A slotted photo sensor has to stand upright beside a rail in the channel of a linear stage. This part joins the two. Three go into each stage, 600 a year.

Datum: the midpoint between the two rail screws, on the rail's face; x along the rail, z up. The rail's M3 screws are at x ±7, z 0, and reach 3 mm beyond its face. They stand in slots of the rail, which let the part shift 1.5 mm each way along it to set the sensor's trip point. The sensor sits on the part's other side. Its M3 screws are at x ±9.5, z 22; they are 6 mm long and pass through ears 3 mm thick. Both sets of screws are driven from their own side, and nobody can hold a nut behind them. The sensor's mounting face should be 3 mm from the rail.

The channel's floor is at z −5, and the table's parts pass above z 31. The sensor weighs 3 g. Clean, dry air.

With no room for nuts, the part itself needs the threads. I laser cut it from 3 mm DC01 sheet and tap four M3 holes. Six turns of thread are ample for a 3 g sensor, and 3 mm is just what both screw lengths leave, so no end sticks out on either side.

The outline is a plain rectangle, 25 x 32 mm, with 1.5 mm corners. The width leaves 3 mm from the outer holes' centres to the edge. The lower edge is at z −4, 1 mm above the floor, so the plate hangs on the rail alone and slides freely while it is being set. The upper edge is at z 28.

It stays flat, because a bend would only add a tolerance between rail and sensor. Tumbling takes off the burrs, and a thin zinc coat keeps rust away.

The part in FreeCAD (millimetres):

```python
"""Sensor plate.

Origin: the middle of the lower edge, on the sensor's side; x along the rail, y up, z toward the rail.
The brief's datum is at y 4, z 3 here.
"""

import FreeCAD as App
import Part
from FreeCAD import Vector

FLOOR_Z = 17  # the channel's floor; like TAB_Z and SENSOR_Z, from the stage's underside, 22 below the rail screws
SENSOR_RAIL_H = 10
TAB_W, TAB_T, TAB_Z, TAB_R, TAB_PITCH = 25, 3, (18, 50), 1.5, 14
TAB_SCREW_Z = FLOOR_Z + SENSOR_RAIL_H / 2
SENSOR_Z = 44
SENSOR_PITCH = 19


def holes(points, d, depth):
    return [Part.makeCylinder(d / 2, depth, Vector(x, y, 0)) for x, y in points]


TAB_H = TAB_Z[1] - TAB_Z[0]
TAB_FOOT = [(side * TAB_PITCH / 2, TAB_SCREW_Z - TAB_Z[0]) for side in (-1, 1)]
TAB_THREADS = [(side * SENSOR_PITCH / 2, SENSOR_Z - TAB_Z[0]) for side in (-1, 1)]

plate = Part.makeBox(TAB_W, TAB_H, TAB_T, Vector(-TAB_W / 2, 0, 0))
corners = [e for e in plate.Edges if abs(e.CenterOfMass.z - TAB_T / 2) < 0.01]
plate = plate.makeFillet(TAB_R, corners)
plate = plate.cut(holes(TAB_FOOT + TAB_THREADS, 3, TAB_T))

result = plate
Part.show(result)
```
